Two of these pieces, side by side, form the claw of a walking robot's leg and hold its rubber foot. Per year: 1,200.

Take as datum the point where the claw begins on the underside of the aluminium strip above it; x runs outward along the strip, y up. The strip is 3.04 mm thick and 61 mm long, with an edge notch 22.2 mm long and 1.9 mm deep, centred at x = 44, for each piece. Their outer faces are 22 mm apart.

The foot is a rubber cylinder, 18.5 mm in diameter, on an M3-tapped pin at x = 3, y = -108. Your pieces squeeze its ends, so that it cannot turn. It must touch the floor before your pieces do, while the claw's tip leans up to 20° inward or 26° outward. A second M3-tapped spacer may tie the two together wherever you like.

The floor pushes up with 14 N and sideways with 10 N. Weight counts, as the leg is swung at every step. Dry rooms.

A flat plate is stiff in its own plane, so the upward load is easy; the 10 N sideways push decides the rest. I use 5052-H32, 1.9 mm, laser-cut and painted after welding. A 22 mm tenon fills the strip's notch and is welded there.

The outline sweeps from 52 mm wide at the strip down to a tip rounded at 8.2 mm about the foot's pin, so the rubber stands 1.1 mm proud all round the tip.

Two windows save about 9 g a plate and leave bars roughly 8 mm wide; the outer one narrows to 5.8 mm at the lower window's bottom corner. The bridge between them takes the second spacer at x = 31, y = -59, which makes the pair act as a frame. Each plate then bends over about half the 59 mm height: 5 N × 30 mm on two bars, 16 × 1.9² / 6 = 9.6 mm³, gives 16 MPa. Window corners have a 4 mm radius.

The part in CadQuery (millimetres):

```python
"""Cheek."""

import cadquery as cq

M3_CLEAR = 3.4
LEG_T = 3.04
CLAW_X0 = 9
CLAW_X1 = 61
CHEEK_T = 1.9
TENON_X = 44
TENON_L = 22
CLAW_BACK = [(52, -59), (8, -114.5)]
CLAW_BELLY = [(8, -55), (-4.5, -105)]
CLAW_TIP = (-2, -114.3)
WINDOWS = [[(18, -6), (52, -6), (48.5, -45), (17.5, -45)], [(14, -68.5), (39, -68.5), (20, -97), (6, -97)]]
WINDOW_R, WINDOW_BULGE = 4, 1
BRIDGE_AT, TOE_AT = (31, -59), (3, -108)

cheek = (
    cq.Workplane("XY")
    .moveTo(CLAW_X0, 0)
    .lineTo(CLAW_X1, 0)
    .threePointArc(*CLAW_BACK)
    .threePointArc(CLAW_TIP, CLAW_BELLY[1])
    .threePointArc(CLAW_BELLY[0], (CLAW_X0, 0))
    .close()
    .extrude(CHEEK_T)
)
tenon = cq.Workplane("XY").center(TENON_X, 0).rect(TENON_L, 2 * LEG_T).extrude(CHEEK_T)
cheek = cheek.union(tenon)

for top_in, top_out, low_out, low_in in WINDOWS:
    window = (
        cq.Workplane("XY")
        .moveTo(*top_in)
        .lineTo(*top_out)
        .sagittaArc(low_out, WINDOW_BULGE)
        .lineTo(*low_in)
        .sagittaArc(top_in, -WINDOW_BULGE)
        .close()
        .extrude(CHEEK_T)
        .edges("|Z")
        .fillet(WINDOW_R)
    )
    cheek = cheek.cut(window)

holes = cq.Workplane("XY").pushPoints([BRIDGE_AT, TOE_AT]).circle(M3_CLEAR / 2).extrude(CHEEK_T)

result = cheek.cut(holes)
```
